The goods tray of our transport robot rests on two lengthwise rails, and we need that rail. Measure along it from its middle.

It stands on two uprights, 40 mm square, centred at ±360 mm, each with an M8 thread 22 mm deep in its top. Cross rails 40 mm square meet its inner side at the same places and are joined to it with M8 angles. The flat tray floor lies on top and is held by M8 screws at ±250 mm. Vertically below, at ±305 mm, are the screws that hold the whole tray frame to the robot. A long 8 mm hexagon key must reach them from above with the tray in place.

One rail carries up to 600 N, at worst in mid-span. The outside should be smooth, as people brush past. Yearly need: 800.

Angles and tray both want threads along the rail, so I use 40 × 40 mm aluminium profile with 8 mm slots. Only the top and the inner side are open, and the other two faces are closed and smooth. It is sawn to 760 mm, which ends flush with the uprights' outer faces. Sharp sawn edges could cut a hand or someone brushing past, so the outline of each end, slots included, has a 0.3 mm chamfer.

In mid-span the moment is 600 × 720 / 4 = 108,000 N mm. The profile's four corners alone give about 3,000 mm³ of section modulus, so the stress stays below about 36 MPa.

At ±360 a 9 mm hole passes the M8 screw into the upright. Its head sits in a counterbore 15 mm wide and 13 mm deep, 5 mm below the top, so that the tray lies flat. At ±305 a plain 12 mm hole lets the key through, whose corners measure 9.2 mm. All these holes lie on the middle line and leave the load-bearing corners whole.

The model, in FreeCAD:

```python
"""Upper rail. It runs along z, with its middle at the origin; +y is its top and +x its inner side."""

import math
import FreeCAD as App
import Part
from FreeCAD import Vector

SIDES = (1, -1)  # both ways from the middle
CLEAR = {3: 3.4, 4: 4.5, 5: 5.5, 8: 9, 10: 11, 12: 12.5}  # clearance holes by thread
POST_Y = 305
PROFILE, SLOT, SLOT_LIP, SLOT_DEPTH, CORE_BORE = 40, 8.2, 4.5, 12.2, 6.8  # profile 40 x 40, slot 8, two faces closed
SLOT_EDGE_R = 0.5  # at the slots' mouths
FRAME_L = 760
FRAME_Y = (FRAME_L - PROFILE) / 2
SCREW_SEAT = 13  # depth of the counterbores in the rails
KEY_HOLE = 12  # lets the key through to the screws that hold the tray frame to the robot
EDGE_BREAK = 0.3  # chamfer round the sawn ends, which people brush past


def rounded(corners):
    """A polygon through (x, y) or (x, y, radius) corners."""
    points = [Vector(corner[0], corner[1], 0) for corner in corners]
    bends = []
    for i, corner in enumerate(corners):
        point = points[i]
        if len(corner) == 2:
            bends.append([point])
            continue
        radius = corner[2]
        back = (points[i - 1] - point).normalize()
        ahead = (points[(i + 1) % len(points)] - point).normalize()
        half_angle = back.getAngle(ahead) / 2
        reach = radius / math.tan(half_angle)
        middle = point + (back + ahead).normalize() * (radius / math.sin(half_angle) - radius)
        bends.append([point + back * reach, middle, point + ahead * reach])
    edges = []
    for i, bend in enumerate(bends):
        edges.append(Part.LineSegment(bends[i - 1][-1], bend[0]).toShape())
        if len(bend) == 3:
            edges.append(Part.Arc(*bend).toShape())
    return Part.Face(Part.Wire(edges))


def profile_section():
    """Profile 40 x 40 with slot 8; the slots toward +x and +y are open, and the other two faces are closed."""
    half = PROFILE / 2
    floor, lip = half - SLOT_DEPTH, half - SLOT_LIP
    side = [(floor, 6, 1), (12, 10.25, 1)]

    # the outline runs in and out of the open slots
    mouth = side + [(lip, 10.25, 0.5), (lip, SLOT / 2), (half, SLOT / 2, SLOT_EDGE_R)]
    slot = [(x, -y, *r) for x, y, *r in mouth[::-1]] + mouth
    outline = [(half, -half, 3)] + slot + [(half, half, 3)]
    outline += [(-y, x, *r) for x, y, *r in slot] + [(-half, half, 3), (-half, -half, 3)]

    hollows = [Part.Face(Part.Wire(Part.makeCircle(CORE_BORE / 2)))]
    for x in (-30.5 / 2, 30.5 / 2):
        for y in (-30.5 / 2, 30.5 / 2):
            hollows.append(rounded([(x + i * 5.5 / 2, y + j * 5.5 / 2, 1) for i, j in ((-1, -1), (1, -1), (1, 1), (-1, 1))]))
    closed = side + [(half - 2, 10.25, 1)]
    for turn in (180, 270):
        pocket = rounded([(x, -y, r) for x, y, r in closed] + closed[::-1])
        pocket.rotate(Vector(0, 0, 0), Vector(0, 0, 1), turn)
        hollows.append(pocket)
    return rounded(outline).cut(hollows).Faces[0]


def profile(length, holes=()):
    """A length of profile along z. holes: (z, side of y on which the screw's head sinks in, thread)."""
    section = profile_section()
    section.translate(Vector(0, 0, -length / 2))
    rail = section.extrude(Vector(0, 0, length))
    for z, side, thread in holes:
        top, down = Vector(0, side * PROFILE / 2, z), Vector(0, -side, 0)
        rail = rail.cut(Part.makeCylinder(CLEAR[thread] / 2, PROFILE, top, down))
        rail = rail.cut(Part.makeCylinder(HEAD_BORE[thread] / 2, SCREW_SEAT, top, down))
    return rail


HEAD_BORE = {8: 15, 10: 18}
UPPER_HOLES = [(s * FRAME_Y, 1, 8) for s in SIDES]

rail = profile(FRAME_L, UPPER_HOLES)
for s in SIDES:
    rail = rail.cut(Part.makeCylinder(KEY_HOLE / 2, 2 * PROFILE, Vector(0, -PROFILE, s * POST_Y), Vector(0, 1, 0)))
ends = [face for face in rail.Faces if abs(abs(face.CenterOfMass.z) - FRAME_L / 2) < 0.001]
rail = rail.makeChamfer(EDGE_BREAK, [edge for end in ends for edge in end.OuterWire.Edges])

result = rail
Part.show(result)
```
